- Carries one end of a small rope winch under the main plate of a rail robot, and holds a fixed nut that shifts the drum as it turns.
- Datum: the plate's underside, and the vertical line through the drum's axis. "Front" is toward the ropes.
- Drum shaft: axis 39.65 mm below the plate, in a 10 × 26 × 8 mm ball bearing fitted from the drum's side.
- Nut: 62 mm flange on the drum's side, concentric with the shaft, with four M4 threads on a 53 mm circle at 45°.
- Rope guide: butts against the drum's side, with two M4 threads 70.65 mm down, 35 and 52 mm to the front.
- Main plate: 6.35 mm thick, takes M5 countersunk screws from above.
- A motor runs past 52 mm behind the axis.
- Bearing load, downward: up to about 60 N, and up to 320 N if the lift jams at peak torque.
- 120 a year.

Bearing and nut must share one axis, so one flat bracket carries both. It is milled from 6061-T6, 10 mm thick: 8 mm for the bearing seat, and a 2 mm lip behind it with a 21 mm hole. The seat is bored 0.02 mm under the bearing's size for a press fit.

Four 4.5 mm holes let the nut's screws come from outside, where a key reaches them. Two more do the same for the rope guide.

The plate hangs on two M5 threads, 11 mm deep in its top edge, 53 mm in front of the axis and 20 mm behind it. The bearing load falls between them, so even 320 N only pulls on the screws. The rear edge stops 33 mm behind the axis, 19 mm short of the motor. There is a 16 × 36 mm window at the front and a 20 mm radius on the lower rear corner. Inside the body it needs no paint.

The model, in OpenSCAD:

```openscad
// Nut bracket.

$fn = 96;

PLATE_T = 6.35;
DRUM_PITCH_D = 70;
WINCH_Y = DRUM_PITCH_D / 2;
WINCH_Z = -46;
NUT_PCD = 53;
BRACKET_T = 10;
BRACKET_FRONT = -24;
BRACKET_Z = -83;
RIGHT_END = 68;
RIGHT_SCREWS = [-18, 55];
FAIRLEAD_Z = -73;
FAIRLEAD_T = 8;
FAIRLEAD_SCREWS = [-17, 0];
M5_PITCH = 0.8;
M4_CLEARANCE = 4.5;
BEARING_OUTSIDE = 26;  // 6000
BEARING_WIDTH = 8;
LEAD_IN = 0.5;  // of a pressed bearing seat
TIGHT = 0.02;
CORNER_R = 20;
eps = 0.01;

// Holes start at z = 0 and go in along -z.
module drill(d, depth) {
    translate([0, 0, -depth])
        cylinder(d = d, h = depth + eps);
}

// A blind thread, with its tap drill three pitches deeper.
module tap(d, pitch, depth) {
    drill(d, depth);
    drill(d - pitch, depth + 3 * pitch);
}

module countersink(across, d) {
    depth = (across - d) / 2;
    translate([0, 0, -depth])
        cylinder(r1 = d / 2, r2 = across / 2 + eps, h = depth + eps);
}

// A bore that fits, with its lead-in.
module seat(d, depth) {
    drill(d, depth);
    countersink(d + 2 * LEAD_IN, d);
}

module face(end) {
    difference() {
        hull() {
            translate([BRACKET_FRONT, BRACKET_Z])
                square([end - CORNER_R - BRACKET_FRONT, -PLATE_T - BRACKET_Z]);
            translate([BRACKET_FRONT, BRACKET_Z + CORNER_R])
                square([end - BRACKET_FRONT, -PLATE_T - BRACKET_Z - CORNER_R]);
            translate([end - CORNER_R, BRACKET_Z + CORNER_R])
                circle(CORNER_R);
        }
        translate([-9, WINCH_Z + 2])
            offset(r = 6)
                square([16 - 2 * 6, 36 - 2 * 6], center = true);
    }
}

// x runs along the rail to the rear, y up, z along the winch, here away from the drum.
// The origin is level with the main plate's top, 35 in front of the drum's axis.
// The bearing seat is in the face at z = 0, the drum's side.
module winch_bracket(end, screws) {
    difference() {
        linear_extrude(BRACKET_T)
            face(end);

        translate([WINCH_Y, WINCH_Z, 0])
            rotate([180, 0, 0])
                seat(BEARING_OUTSIDE - TIGHT, BEARING_WIDTH);
        translate([WINCH_Y, WINCH_Z, BRACKET_T])
            drill(21, BRACKET_T + eps);

        for (x = FAIRLEAD_SCREWS)
            translate([x, FAIRLEAD_Z - FAIRLEAD_T / 2, BRACKET_T])
                drill(M4_CLEARANCE, BRACKET_T + eps);

        for (x = screws)
            translate([x, -PLATE_T, BRACKET_T / 2])
                rotate([-90, 0, 0])
                    tap(5, M5_PITCH, 11);
    }
}

difference() {
    winch_bracket(RIGHT_END, RIGHT_SCREWS);

    for (a = [45 : 90 : 315])
        translate([WINCH_Y, WINCH_Z, BRACKET_T])
            rotate([0, 0, a])
                translate([NUT_PCD / 2, 0, 0])
                    drill(M4_CLEARANCE, BRACKET_T + eps);
}
```
